On a damper's oil reservoir, a needle valve sets compression damping. Design the piece that closes its hole, guides the needle and carries the click mechanism. Datum: the reservoir head's outer face.

Inward, the head is tapped M12 x 1 for 10 mm and is 12.1 deep. An O-ring, 4.5 x 1, lies in a 6 mm pocket below that floor and must be kept in. The needle's stem is 4.5, then M4 x 0.5 above a shoulder. The shoulder must be stopped at 5 outward.

The knob is fixed on the needle and moves with it, 1.5 mm in all. Its skirt is bored 16.2; the lower edge is at 7.5 when lowest and the inner ceiling at 12.5. The skirt has grooves, their floors 8.3 from the axis, for a 2 mm ball at height 10, pushed out by a spring 2 in diameter and 4.1 long when free.

75 bar behind the O-ring; road salt outside. 1,200 a year.

Threads, a spanner and a sliding ball all work on this small part, so it is C45 steel, turned, milled and nickel plated against salt.

The M12 x 1 shank is 12 mm long. Its end stops 0.1 short of the floor and closes the O-ring's pocket. The thread has a relief under the hexagon, so the hexagon seats flat on the head.

The hexagon is 19 across flats and 7 high, 0.5 under the knob's lowest edge. Above it a 16 mm nose rises to 12, also 0.5 short of the knob's ceiling, and guides the skirt with 0.1 all round.

Inside, a 4.6 bore guides the stem up to 5, where the narrower M4 x 0.5 thread begins. That step stops the needle's shoulder fully open. The 7 mm of thread holds the needle against 7.5 × 15.9 = 119 N.

The ball's hole is 2.1 mm, drilled radially at height 10. Its floor lies 3.4 from the axis, which squeezes the spring to 2.9 mm and leaves metal round the needle's thread.

The model, in FreeCAD:

```python
"""Adjuster housing. Screws into the reservoir's head and carries the compression needle."""

from math import cos, radians, sin, tan
import FreeCAD as App
import Part
from FreeCAD import Vector

SLIP = 0.1  # play of a slip fit
RELIEF = 2
HEX_AF, HEX_D, HEX_H = 19, 21, 7
NOSE_D, NOSE_H, SHANK_D, SHANK_THREAD_L, SHANK_L, SHOULDER_AT = 16, 5, 12, 8.5, 12, 5
NEEDLE_D = 4.5
NEEDLE_THREAD = 4
DETENT_D = 2
DETENT_AT = 10
DETENT_FLOOR = 3.4
HEX_CHAMFER, NOSE_CHAMFER = 0.8, 0.3

bore, top, neck = NEEDLE_D + SLIP, HEX_H + NOSE_H, SHANK_D - 1.4

# Half section: hexagon and nose, then from the nose's top, down the inside and round to the hexagon
section = [
    (HEX_D / 2 - HEX_CHAMFER, 0),
    (HEX_D / 2, HEX_CHAMFER),
    (HEX_D / 2, HEX_H - HEX_CHAMFER),
    (HEX_D / 2 - HEX_CHAMFER, HEX_H),
    (NOSE_D / 2, HEX_H),
    (NOSE_D / 2, top - NOSE_CHAMFER),
    (NOSE_D / 2 - NOSE_CHAMFER, top),
    (NEEDLE_THREAD / 2, top),
    (NEEDLE_THREAD / 2, SHOULDER_AT),
    (bore / 2, SHOULDER_AT),
    (bore / 2, -SHANK_L),
    (neck / 2, -SHANK_L),
    (neck / 2, -SHANK_THREAD_L),
    (SHANK_D / 2, 0.7 - SHANK_THREAD_L),
    (SHANK_D / 2, -RELIEF),
    (neck / 2, -RELIEF),
    (neck / 2, 0),
]
outline = Part.makePolygon([Vector(x, 0, z) for x, z in section + section[:1]])
body = Part.Face(outline).revolve(Vector(0, 0, 0), Vector(0, 0, 1), 360)

# What the hexagon's flats take off
hex_r = HEX_AF / cos(radians(30)) / 2
corners = [Vector(hex_r * cos(radians(a)), hex_r * sin(radians(a)), 0) for a in range(0, 360, 60)]
hexagon = Part.Face(Part.makePolygon(corners + corners[:1])).extrude(Vector(0, 0, HEX_H))
waste = Part.makeCylinder(HEX_AF, HEX_H).cut(hexagon)

# The detent's hole, with a 118 degree point
detent_r = (DETENT_D + SLIP) / 2
point_l = detent_r / tan(radians(59))
along_x = Vector(1, 0, 0)
detent = Part.makeCylinder(
    detent_r, NOSE_D / 2 - DETENT_FLOOR, Vector(DETENT_FLOOR, 0, DETENT_AT), along_x
).fuse(
    Part.makeCone(0, detent_r, point_l, Vector(DETENT_FLOOR - point_l, 0, DETENT_AT), along_x)
)

result = body.cut(waste).cut(detent).removeSplitter()
Part.show(result)
```
